- Covers half the length of a bridge's lower front, to keep spray off the guide rail and screw beneath.
- Datum: the bridge's flat front face and its bottom edge; each half is 2,030 mm long.
- Five M5 threads in that face, 32 above the edge, 490 apart, centred on the half. Over the row they may lie about 1 mm out.
- A carriage plate passes 10 mm in front of the face. The carriage's arm passes underneath, its top 128 below the edge.
- A rubber strip 2 mm thick is glued to the front, from 101 to 151 below the edge. It is drawn as one length of 3,600 mm across both halves.
- It must come off for service.
- 24 a year.

Everything has to fit in the 10 mm in front of the bridge. A flat 2 mm sheet with low button heads of 2.75 mm stands out 4.75, which leaves 5 mm to the carriage. DC01, laser-cut and painted, is enough, as it carries only itself.

It is 2,029.5 mm long, so two meet without forcing, and 155 high. The lower edge hangs 110 mm below the bridge, 18 above the passing arm; the rubber closes the rest and folds aside. As drawn, the one length of rubber ties the two halves together, so neither comes off alone until it is cut where they meet. The strip's designer is therefore asked for two lengths of 1,800 mm that butt where the halves meet, each glued to its own half only. The arm crosses that joint, so it must first be run over it slowly, to see that neither free end catches.

The long screw row is the catch. Five round 5.5 mm holes leave 0.25 mm each way, and the threads can be 1 mm out. So only the middle hole is round and locates the sheet. The other four are slots, 8 mm along the row, which give 1.5 mm each way. A 9.5 mm screw head covers them, but for a sliver where a thread lies furthest out.

The model, in FreeCAD:

```python
"""X apron. Its origin is level with the bridge's bottom edge, 150 behind the front face, midway along the half; -Y is to the front and Z is up."""

import FreeCAD as App
import Part
from FreeCAD import Vector

FRONT = Vector(0, -1, 0)


def pair(half, middle=0):
    return (middle - half, middle + half)


def span(size, middle=0):
    return pair(size / 2, middle)


def spread(pitch, count, middle=0):
    return [middle + pitch * (i - (count - 1) / 2) for i in range(count)]


CLEAR = {3: 3.4, 4: 4.5, 5: 5.5, 6: 6.6, 8: 9, 10: 11, 12: 13.5, 16: 17.5, 20: 22}  # ISO 273 medium
SHEET = 2
BRIDGE = (300, 200, 10, 20)
BRIDGE_L = 4060
BRIDGE_FRONT = -175
BRIDGE_Z = 1600
BRIDGE_BACK = BRIDGE_FRONT + BRIDGE[0]
BRIDGE_AT = Vector(0, (BRIDGE_FRONT + BRIDGE_BACK) / 2, BRIDGE_Z)
APRON_Z = (1490, 1645)
APRON_SCREWS = spread(490, 5)
COVER_SCREW_Z = 1632
COVER_SLOT_L = 8  # along the row, under the screws' heads


def about(shape, datum):
    """Features are given in the machine's coordinates, with z from the floor, but x from the middle of the half; the piece's origin lies at datum."""
    return shape.translated(datum * -1)


def block(x, y, z):
    return Part.makeBox(x[1] - x[0], y[1] - y[0], z[1] - z[0], Vector(x[0], y[0], z[0]))


def oblong(length, width, at):
    """A slot's face across Y, with its length along X."""
    r = width / 2
    c = length / 2 - r
    a, b = at + Vector(-c, 0, -r), at + Vector(c, 0, -r)
    d, e = at + Vector(c, 0, r), at + Vector(-c, 0, r)
    return Part.Face(Part.Wire([
        Part.LineSegment(a, b).toShape(),
        Part.Arc(b, at + Vector(c + r, 0, 0), d).toShape(),
        Part.LineSegment(d, e).toShape(),
        Part.Arc(e, at + Vector(-c - r, 0, 0), a).toShape(),
    ]))


def cover_holes(xs, z):
    """The middle screw locates a long cover on the bridge's front; the others stand in slots."""
    holes = [Part.makeCylinder(CLEAR[5] / 2, SHEET, Vector(0, BRIDGE_FRONT, z), FRONT)]
    for x in (x for x in xs if x != 0):
        slot = oblong(COVER_SLOT_L, CLEAR[5], Vector(x, BRIDGE_FRONT, z))
        holes.append(slot.extrude(FRONT * SHEET))
    return holes


strip = block(span(BRIDGE_L / 2 - 0.5), (BRIDGE_FRONT - SHEET, BRIDGE_FRONT), APRON_Z)
strip = strip.cut(cover_holes(APRON_SCREWS, COVER_SCREW_Z))

result = about(strip, BRIDGE_AT)
Part.show(result)
```
